Between a reducer's output shaft and a thread rolling head, this part passes on 750 N m that reverses with every bar, and also leads coolant into the head. Measured back from its joint with the head's flange plate, which has a bore of 84 mm, six M10 screws on a circle of 112 and two opposite 10 mm dowels on the same circle, each midway between two screws, the shaft of 55.01 mm ends 4 mm ahead, has an M12 thread there for the screw and 68 mm washer that draw this part on and hold it, and carries two opposite keys, 16 mm wide, 70 long and standing 4 mm proud; a fixed coolant collar begins at 25 mm, with lip seals for an 85 mm neck at 25 to 35 and 66 to 76 and its feed groove centred on 51, and a sleeve to be clamped against the shaft's bearing begins at 77. The coolant must come out inside the plate's bore, the joint must come apart for repair, and 400 are made a year.

A reversing torque hammers any loose joint, so the bore is 54.99 mm, 0.02 tight on the shaft, and two keyways share the load. Each key takes 12.7 kN (750 N m / 2 / 29.5 mm). On 54 x 4 mm of straight flank that is 59 N/mm², so the hub is turned from C45, which needs no hardening at the keyways.

- **Flange:** 138 mm across and 23 thick, 2 mm short of the collar. A spigot 5 mm long centres the plate, and the dowels fix its angle.
- **Threads:** the six M10 holes go right through, and also serve to pull the hub off the shaft.
- **Neck:** 85 mm across for both seals, with a run-out groove at the flange for grinding. Unhardened C45 has under 20 HRC, and lip seals in gritty coolant want at least 55, or the grit soon wears a track under them. So the neck must be induction-hardened to at least 55 HRC, which C45 reaches, 1 mm deep where the seals run, before it is ground; that leaves 2.5 mm of soft steel over the coolant holes. Its end, at 77 mm, clamps the sleeve.
- **Coolant:** four 6 mm holes run back from the front face at a radius of 36 and meet radial ones at 51 mm. They lie at 45 degrees to the keyways, with at least 2 mm of steel on either side. The washer on the shaft's end covers 1 mm of each mouth, which leaves almost nine tenths of it open.

The model, in CadQuery:

```python
"""Hub. Tight on the shaft and twice keyed, as the torque reverses on every bar; it is drawn on by the end thread, and off by its own six."""

import cadquery as cq

REDUCER_X = 714
NOSE_Z = -118
CAP_T = 18
COLLAR_L = 54
COLLAR_PORT = 26
HUB_R, HUB_T, HUB_NECK, HUB_SPIGOT, HUB_CIRCLE, SHAFT_D = 69, 23, 85, 84, 112, 55
HUB_DOWEL_D = 10
HUB_PRESS = 0.02
COOLANT_R, COOLANT_ANGLES = 36, (45, 135, 225, 315)  # drillings in the hub
COOLANT_D = 6
HUB_PILOT = 5
NECK_RELIEF = 1.5
HEAD_X = 336
HEAD_L = 163
SHAFT_FIT = 0.01
KEYS = {55: (16, 10, 6, 4.3)}  # DIN 6885: width, height, depth in shaft and hub
RELIEF_FLOOR = 1
DOWEL_PRESS = -0.02
QUENCH_R = 0.5

HUB_Z = HEAD_X + HEAD_L - REDUCER_X
CAP_Z = NOSE_Z - CAP_T
COLLAR_Z, HUB_END = CAP_Z - COLLAR_L, CAP_Z - 2
HUB_PORT = COLLAR_Z + COLLAR_PORT - HUB_Z

zs, neck, spigot = (-HUB_PILOT, HUB_END - HUB_Z), HUB_NECK / 2, HUB_SPIGOT / 2 - 0.02
low, high = zs
bore_r = (SHAFT_D + SHAFT_FIT - HUB_PRESS + 2 * HUB_PRESS) / 2 if HUB_PRESS < 0 else (SHAFT_D + SHAFT_FIT - HUB_PRESS) / 2

# The grinding wheel's run-out beside the shoulder is rounded to its whole depth
floor_r = neck - NECK_RELIEF
floor_z = HUB_T + NECK_RELIEF
hub = (
    cq.Workplane("XZ")
    .moveTo(bore_r + 1, low)
    .lineTo(spigot - 1, low)
    .lineTo(spigot, low + 1)
    .lineTo(spigot, 0)
    .lineTo(HUB_R - 0.5, 0)
    .lineTo(HUB_R, 0.5)
    .lineTo(HUB_R, HUB_T - 1)
    .lineTo(HUB_R - 1, HUB_T)
    .lineTo(neck, HUB_T)
    .tangentArcPoint((floor_r, floor_z), relative=False)
    .lineTo(floor_r, floor_z + RELIEF_FLOOR)
    .tangentArcPoint((neck, floor_z + RELIEF_FLOOR + NECK_RELIEF), relative=False)
    .lineTo(neck, high - 3)
    .lineTo(neck - 1, high)
    .lineTo(bore_r + 1, high)
    .lineTo(bore_r, high - 1)
    .lineTo(bore_r, low + 1)
    .close()
    .revolve(360, (0, 0), (0, 1))
)

# keyed hub 55
width, *_, depth = KEYS[SHAFT_D]
keyways = (
    cq.Workplane("XY", origin=(0, 0, low))
    .rect(SHAFT_D + 2 * depth, width)
    .extrude(high - low)
    .edges("|Z")
    .fillet(QUENCH_R)
)
screws = cq.Workplane("XY").polarArray(HUB_CIRCLE / 2, 30, 360, 6).circle(10 / 2).extrude(HUB_T)
dowels = (
    cq.Workplane("XY")
    .polarArray(HUB_CIRCLE / 2, 0, 360, 2)
    .circle((HUB_DOWEL_D + DOWEL_PRESS) / 2)
    .extrude(HUB_T)
)
coolant = (
    cq.Workplane("XY", origin=(0, 0, low))
    .polarArray(COOLANT_R, COOLANT_ANGLES[0], 360, len(COOLANT_ANGLES))
    .circle(COOLANT_D / 2)
    .extrude(HUB_PORT + COOLANT_D / 2 - low)
)
hub = hub.cut(keyways).cut(screws).cut(dowels).cut(coolant)

port = cq.Workplane("YZ", origin=(COOLANT_R, 0, HUB_PORT)).circle(COOLANT_D / 2).extrude(neck - COOLANT_R + 1)
for angle in COOLANT_ANGLES:
    hub = hub.cut(port.rotate((0, 0, 0), (0, 0, 1), angle))

result = hub
```
